Needed: the driven pulley of a small timing-belt stage in a robot's forearm, 1,500 a year. The belt is an 8M, 12 mm wide. The motor's pulley has 24 teeth, and the stage must reduce 4:3.

Distances run forward from the inner face of the rear plate. The belt lies from 4 to 16 mm. The shaft is 15.01 mm in diameter and has no shoulder here; a 5 × 14 key (DIN 6885) is centred at 12 mm. A bearing ends flush with the plate, and the next pulley starts at 23 mm. The motor's pulley guides the belt on its rear edge only.

At peak the motor gives 21 Nm, and your part turns at up to 4,230 rpm. The room is dry. It may be pressed on, as the shaft is built on a bench.

4:3 on 24 teeth gives 32 teeth. That makes the pulley 80.1 mm across its teeth, with 32 rounded grooves.

It is turned from C45, and the grooves are hobbed afterwards. A flange in one piece with the teeth would stand 6.5 mm above the grooves' floor and leave the hob no room to run out. So the flange is a ring of its own, of the same steel, 86 mm across, 2 mm thick and bored 29.97 mm, with 0.3 mm chamfers, which is pressed onto the 30 mm hub and against the teeth once the grooves are cut. The toothed part is 14 mm wide, 1 mm more than the belt on each side. There is one flange, 2 mm thick, on the front edge. The motor's pulley guards the rear edge, so the pair keeps the belt in line while it can still be slipped on from behind. At 86 mm the flange stands 0.7 mm above the belt's back.

A 30 mm hub, 4 mm long from the teeth on, carries the flange and brings the whole to 18 mm, which leaves 3 mm to the plate and 2 mm to the next pulley.

The wheel carries 21 × 4 / 3 = 28 Nm at peak. A 5 mm keyway takes it, and a bore of 14.98 mm presses on the shaft by 0.03 mm, which holds the pulley in place where there is no shoulder.

The model of the toothed piece, without the ring, in build123d:

```python
"""A6 wheel, the driven pulley, without its flange ring. z = 0 is its rear end, 3 mm in front of the plate's inner face; +Z points forward."""

import math
from dataclasses import dataclass
from build123d import *

Z = Vector(0, 0, 1)
CUT = Mode.SUBTRACT


@dataclass
class Round:
    """A stepped round body: (diameter, where it ends) from start onward, outside and inside; its edges are chamfered."""

    start: float
    outside: list
    inside: list = ()
    edge: float = 0.5
    shallow_keys: bool = False

    @property
    def end(self):
        return self.outside[-1][1]


@dataclass
class Pulley:
    """A timing pulley: grooves from z = 0, then the steps of its hub, onto which its one flange is pressed as a ring."""

    teeth: int
    bore: float
    hub: list
    shallow_keys: bool = False

    @property
    def radius(self):
        return round(self.teeth * BELT_PITCH / math.tau - BELT_LINE, 2)

    @property
    def blank(self):
        return Round(0, [(2 * self.radius, PULLEY_WIDE), *self.hub], [(self.bore, self.hub[-1][1])], shallow_keys=self.shallow_keys)


def oblong(u0, u1, v0, v1, radius=0):
    return [(u0, v0, radius), (u1, v0, radius), (u1, v1, radius), (u0, v1, radius)]


TIGHT = 0.02
KEY = 5
KEYWAY = {5: 2.3, 6: 2.8}
SHALLOW_KEYWAY = 2.7
BELT_PITCH = 8
BELT_LINE = 0.686
PULLEY_WIDE = 14
PULLEY_GROOVE = (5.3, 3.6)
A6_WHEEL = Pulley(32, 15 - TIGHT, [(30, 18)])


def outline(corners, plane=Plane.XY):
    """A face through corners (u, v, radius); a single corner is a circle."""
    with BuildSketch() as sketch:
        if len(corners) == 1:
            with Locations(corners[0][:2]):
                Circle(corners[0][2])
        else:
            Polygon(*[c[:2] for c in corners], align=None)
            for u, v, *radius in corners:
                if radius and radius[0]:
                    fillet(sketch.vertices().sort_by_distance((u, v, 0))[0], radius[0])
    face = sketch.face()
    return plane * (face if face.normal_at().Z > 0 else -face)


def block(corners, plane, amount, taper=0.0, mode=Mode.ADD):
    face = outline(corners, plane)
    return extrude(face if amount > 0 else -face, abs(amount), taper=taper, mode=mode)


def turned(profile, axis=Z, at=(0, 0, 0), mode=Mode.ADD):
    """Revolves corners (radius, place along the axis, and a corner radius if any)."""
    across = Plane(at, z_dir=axis).x_dir
    return revolve(outline(profile, Plane(at, across, across.cross(axis))), Axis(at, axis), mode=mode)


def contour(steps, start, edge, inside=False):
    """(radius, z) along one side of a Round, with its outer corners chamfered, but for those of grooves."""
    points, sign = [], -1 if inside else 1
    for k, (d, end) in enumerate(steps):
        for z, way, other in ((steps[k - 1][1] if k else start, 1, k - 1), (end, -1, k + 1)):
            proud = sign * (d - steps[other][0]) / 2 if 0 <= other < len(steps) else math.inf
            groove = 0 <= other - way < len(steps) and sign * (steps[other - way][0] - d) >= -edge
            points += [(d / 2 - sign * edge, z), (d / 2, z + way * edge)][::way] if proud > 1.1 * edge > 0 and not groove else [(d / 2, z)]
    return points


def stepped(shape, axis=Z, at=(0, 0, 0)):
    inner = contour(shape.inside, shape.start, shape.edge, True) or [(0, shape.start), (0, shape.end)]
    turned(contour(shape.outside, shape.start, shape.edge) + inner[::-1], axis, at)


def keyway_top(bore, wide=KEY, shallow=False):
    return bore / 2 + (SHALLOW_KEYWAY if shallow else KEYWAY[wide])


def keyway(bore, start, end, wide=KEY, shallow=False):
    block(oblong(0, keyway_top(bore, wide, shallow), -wide / 2, wide / 2), Plane.XY.offset(start), end - start, mode=CUT)


pulley = A6_WHEEL
key = KEY

wide, deep = PULLEY_GROOVE
with BuildPart() as piece:
    stepped(pulley.blank)
    with BuildSketch():
        with PolarLocations(pulley.radius, pulley.teeth):
            SlotOverall(2 * deep, wide)
    extrude(amount=PULLEY_WIDE, mode=CUT)
    keyway(pulley.bore, 0, pulley.blank.end, key, pulley.shallow_keys)

result = piece.part
```
